The shaft joins a quadcopter propeller to its motor's rotor: 65,000 rpm, 5.3 mN m and 0.9 N of upward pull. With the motor's mounting face as zero, two ball bearings of 1.5 mm bore (up to 0.008 under) lie between 0 and 6.1. A 0.5 mm washer lies on the upper bearing. On it an aluminium rotor cap with a 1.5 mm hole sits from 6.6 to 8.2 and must never slip.

The propeller hub stands on the cap, is 5 mm tall and grips a 1.5 mm shaft near its top, by a hand push of up to 40 N. Below the bearings come a 0.5 mm washer and a 0.25 mm E-clip made for a 1.32 mm groove. Nothing may reach 2 mm below the face, where fingers press. Yearly need: 40,000.

Small, round and needed by the ten thousand, this pin is cropped and chamfered in a header. Its groove and knurl are rolled, then it is hardened and plunge-ground on either side of the knurl, which a straight pass between the wheels would grind away. Stainless 420 hardens enough to resist wear from the bearings and clip, and resists rust.

The ground diameter is 1.49 mm, so it slides through bearings that may be as small as 1.492 mm. A straight knurl, 1.6 mm across and 1.2 mm long, starts at 6.6 and bites into the cap's 1.5 mm hole. Torsion is slight: 16 × 5.3 / (π × 1.49³) = 8 MPa.

The clip groove is 0.3 mm wide and placed to leave 0.15 mm of end float, so the bearings aren't preloaded. The shaft ends 1.7 mm below the face, inside the limit, and at 13 above it, just under the hub's top. Both ends have 0.2 mm chamfers to lead into the bearings and the propeller.

The part in build123d (millimetres):

```python
"""Shaft."""

from build123d import *

BOTTOM = (Align.CENTER, Align.CENTER, Align.MIN)
TUBE_TOP = 5.5
BEARING_FLANGE_T = 0.6
WASHER_T = 0.5
END_FLOAT = 0.15
CAP_UNDER = TUBE_TOP + BEARING_FLANGE_T + WASHER_T
SHAFT_D, SHAFT_ENDS, SHAFT_CHAMFER, GROOVE_D, CLIP_T, CLIP_GROOVE_W = 1.5, (-1.7, 13), 0.2, 1.32, 0.25, 0.3  # groove for E-ring X5133-6
SHAFT_PLAY = 0.01  # it slides through the bearings' bores of 1.5 -0.008
KNURL_D, KNURL_L = 1.6, 1.2  # straight knurl in the bell cap


def ring(outside, bore, height):
    with BuildPart() as part:
        Cylinder(outside / 2, height, align=BOTTOM)
        Cylinder(bore / 2, height, align=BOTTOM, mode=Mode.SUBTRACT)
    return part.part


GROOVE_Z = -END_FLOAT - WASHER_T - CLIP_T

with BuildPart() as part:
    with Locations((0, 0, SHAFT_ENDS[0])):
        Cylinder((SHAFT_D - SHAFT_PLAY) / 2, SHAFT_ENDS[1] - SHAFT_ENDS[0], align=BOTTOM)
    chamfer(part.edges().filter_by(GeomType.CIRCLE), SHAFT_CHAMFER)
    with Locations((0, 0, CAP_UNDER)):
        Cylinder(KNURL_D / 2, KNURL_L, align=BOTTOM)
    with Locations((0, 0, GROOVE_Z)):
        add(ring(2 * SHAFT_D, GROOVE_D, CLIP_GROOVE_W), mode=Mode.SUBTRACT)

result = part.part
```
